Finished housings, 58 × 42 × 24 mm and 45 g, are let go by a robot and must slide out of its enclosure into a tote. Design the channel they slide in.

It hangs between two side plates, 60 mm apart, that set its slope at 42°. Datum is the top edge of its upper end, with distances measured down the slope. M4 screws come in through each plate at 40 and 250 mm, 15 mm below the top edge. A cover plate will close the top from 100 to 320 mm; the passage under it may be at most 30 mm high and 65 mm wide. The lower end must reach 340 to 400 mm out from the upper one, measured level. Operators touch the outer end. 40 a year.

A U folded from one 2 mm DC01 sheet gives floor and walls without a seam for the part to catch on. It is painted.

The outside is 60 mm, to fit between the plates, which leaves 56 mm inside. A housing goes through lengthwise; at 58 mm it cannot lie square across. The walls are 33 mm high outside. With a 2 mm cover set level with their top, the passage is 29 mm, and the part has 5 mm above it. Walls of 34 mm would make it 30 mm. That is the limit itself, and a wall folded 0.3 mm too high would exceed it.

At 42° it starts to slide as long as friction is below 0.90. The length of 500 mm reaches 372 mm out.

The M4 threads are clinch nuts that end flush on both sides, in 7.4 mm holes, because anything standing inward would stop a part. The edges are broken by 0.3 mm. The piece is too long for the tumbler, so they are brushed by hand. The walls' top corners at the outer end, just where operators touch, are rounded to a radius of 5 mm in the flat sheet. Left square, each would keep a sharp edge through the sheet.

CAD program (build123d, mm):

```python
"""Chute. x runs down the slope; its rims lie on z = 0."""

import math
from functools import cache
from build123d import *

EDGE_BREAK = 0.3  # on the cut edges that a hand meets, where a piece is too large to tumble
CHUTE_L = 500
CHUTE_W = 60
CHUTE_H = 33  # leaves a passage of 29 under a 2 mm cover that lies level with the rims
CHUTE_T = 2
CHUTE_CORNER_R = 5  # on the walls' top corners at the outer end, which operators touch
CHUTE_SCREWS = [(40, -15), (250, -15)]
FLUSH_NUT = 7.4  # the hole for an M4 clinch nut that stands out on neither side
UP = (0, 0, 1)
CUT = Mode.SUBTRACT
BOTH = (-1, 1)


def facing(points, way):
    return [Plane(p, z_dir=way).location for p in points]


def turned(*profile, mode=Mode.ADD):
    """Revolves a profile of (diameter, z) about the z axis."""
    with BuildSketch(Plane.XZ, mode=Mode.PRIVATE) as section:
        Polygon(*[(d / 2, z) for d, z in profile], align=None)
    revolve(section.sketch, Axis.Z, mode=mode)


@cache
def cutter(*profile):
    with BuildPart(mode=Mode.PRIVATE) as tool:
        turned((0, 0), *profile, (0, profile[-1][1]))
    return tool.part


def bored(points, way, *profile):
    """Holes of a profile of (diameter, z); each point is a mouth, and way points out of it."""
    tool = cutter(*profile)
    with Locations(*facing(points, way)):
        add(tool, mode=CUT)


def drilled(points, way, diameter, depth):
    bored(points, way, (diameter, 0), (diameter, -depth))


def folded(plane, path, thickness, radius, half):
    """Sheet along a path of square corners, which is its middle line; it reaches half to each side of the plane."""
    points = [Vector(p) for p in path]
    lefts = [Vector(UP).cross(b - a).normalized() * (thickness / 2) for a, b in zip(points, points[1:])]
    shifts = [lefts[0], *[a + b for a, b in zip(lefts, lefts[1:])], lefts[-1]]
    with BuildSketch(plane, mode=Mode.PRIVATE) as section:
        Polygon(*[p + s for p, s in zip(points, shifts)], *[p - s for p, s in zip(points, shifts)][::-1], align=None)
        for corner, a, b in zip(points[1:], lefts, lefts[1:]):
            inward = (a + b) * math.copysign(1, a.cross(b).Z)
            fillet(section.vertices().sort_by_distance(corner + inward)[0], radius)
            fillet(section.vertices().sort_by_distance(corner - inward)[0], radius + thickness)
    extrude(section.sketch, amount=half, both=True)


def break_edges(sheet, thickness, *openings):
    """Breaks the cut edges of a folded piece's outline, and of its openings of these sizes, on both sides."""
    flats = [f for f in sheet.faces().filter_by(GeomType.PLANE) if f.area > thickness * f.outer_wire().length]
    bends = sheet.faces().filter_by(GeomType.CYLINDER).edges()
    rims = [e for f in flats for e in f.outer_wire().edges() if e not in bends and e.length > thickness]
    mouths = [w for f in flats for w in f.inner_wires() if tuple(map(round, w.bounding_box().size))[:2] in openings]
    chamfer(rims + [e for w in mouths for e in w.edges()], EDGE_BREAK)


deburred = True

y, z = (CHUTE_W - CHUTE_T) / 2, CHUTE_T / 2 - CHUTE_H
with BuildPart() as chute:
    folded(Plane.YZ.offset(CHUTE_L / 2), [(-y, 0), (-y, z), (y, z), (y, 0)], CHUTE_T, CHUTE_T, CHUTE_L / 2)
    for s in BOTH:
        drilled([(along, s * CHUTE_W / 2, across) for along, across in CHUTE_SCREWS], (0, s, 0), FLUSH_NUT, CHUTE_T)
    fillet(chute.edges().filter_by(Axis.Y).group_by(Axis.X)[-1].group_by(Axis.Z)[-1], CHUTE_CORNER_R)
    if deburred:
        break_edges(chute, CHUTE_T)

result = chute.part
```
